A high-pressure pump barrel sits in a stepped bore in an aluminium 7075 block. Your piece closes that bore, holds the barrel against its shoulder and seats the delivery valve's spring.

Depths are from the block's outer flat, which nothing may stand above.
- Thread in the block: M18 x 1, to 8 mm.
- Smooth bore: 16 mm in diameter, from 9.5 to 18.3 mm, with a lead-in for a seal.
- Barrel's end face: at 14.8 mm, a steel ring 11.5 mm outside and 8 mm inside.
- Valve spring: 5 mm outside diameter. Its outer end must rest at 8.3 mm.

Mineral oil at up to 458 bar fills the bore below you and must not leak into the dry hull. The barrel comes out for service, with access only from the flat. Forty are needed each year.

At 458 bar the oil pushes on the 16 mm bore with 45.8 x 201 = 9.2 kN, so thread and seal set the shape. I turn it from stainless 316 bar.

The M18 x 1 thread has 5.3 mm of full form between its chamfers: 9200 / (π x 16.9 x 5.3 x 0.75) = 44 MPa in shear. Ahead of it a 15.96 mm land carries a groove for a 1.5 mm O-ring. The gland is 1.2 mm deep, a 20% squeeze, and the 0.02 mm gap beside it gives the ring little room to extrude.

The flat front end bears on the barrel. A 6 mm pocket, 6.5 mm deep, holds the spring at its proper length. From outside, a 6 mm hexagon socket 4 mm deep, with chip room behind it, lets the plug sit 0.3 mm below the flat. Between pocket and socket 2.5 mm of metal remain, stressed to about 50 MPa.

The part in CadQuery (millimetres):

```python
"""Barrel plug, drawn along z as it sits in the block: the block's outer flat is at z = 45 and z points out of the bore, so a depth is 45 - z. Names that end in _X are places along this z."""

import math
import cadquery as cq

BARREL_END_X = 30.2
PLUG_THREAD_X = 38
PLUG_GROOVE_X = 31.4
SMALL_GROOVE_W = 2.1
PLUG_D = 16
PLUG_ROOT_D = 13.6
PLUG_M, PLUG_L, PLUG_POCKET_D, PLUG_POCKET_L, PLUG_KEY, PLUG_KEY_L = 18, 14.5, 6, 6.5, 6, 4

PLUG_FIT = PLUG_D - 0.04
PLUG_SOCKET, CHIP_ROOM = PLUG_KEY + 0.06, 1.5


def level(z):
    return cq.Workplane("XY", origin=(0, 0, z))


shank = level(BARREL_END_X).circle(PLUG_FIT / 2).extrude(PLUG_THREAD_X - BARREL_END_X).faces("<Z").edges().chamfer(0.4)
thread = level(PLUG_THREAD_X).circle(PLUG_M / 2).extrude(BARREL_END_X + PLUG_L - PLUG_THREAD_X).edges("%CIRCLE").chamfer(0.7)
groove = level(PLUG_GROOVE_X).circle(PLUG_M / 2).circle(PLUG_ROOT_D / 2).extrude(SMALL_GROOVE_W)
pocket = level(BARREL_END_X).circle(PLUG_POCKET_D / 2).extrude(PLUG_POCKET_L)
key_hole = level(BARREL_END_X + PLUG_L).circle(PLUG_KEY / 2).extrude(-(PLUG_KEY_L + CHIP_ROOM))
socket = level(BARREL_END_X + PLUG_L).polygon(6, PLUG_SOCKET / math.cos(math.radians(30))).extrude(-PLUG_KEY_L)

plug = shank.union(thread).cut(groove).cut(pocket).cut(key_hole).cut(socket)

result = plug
```
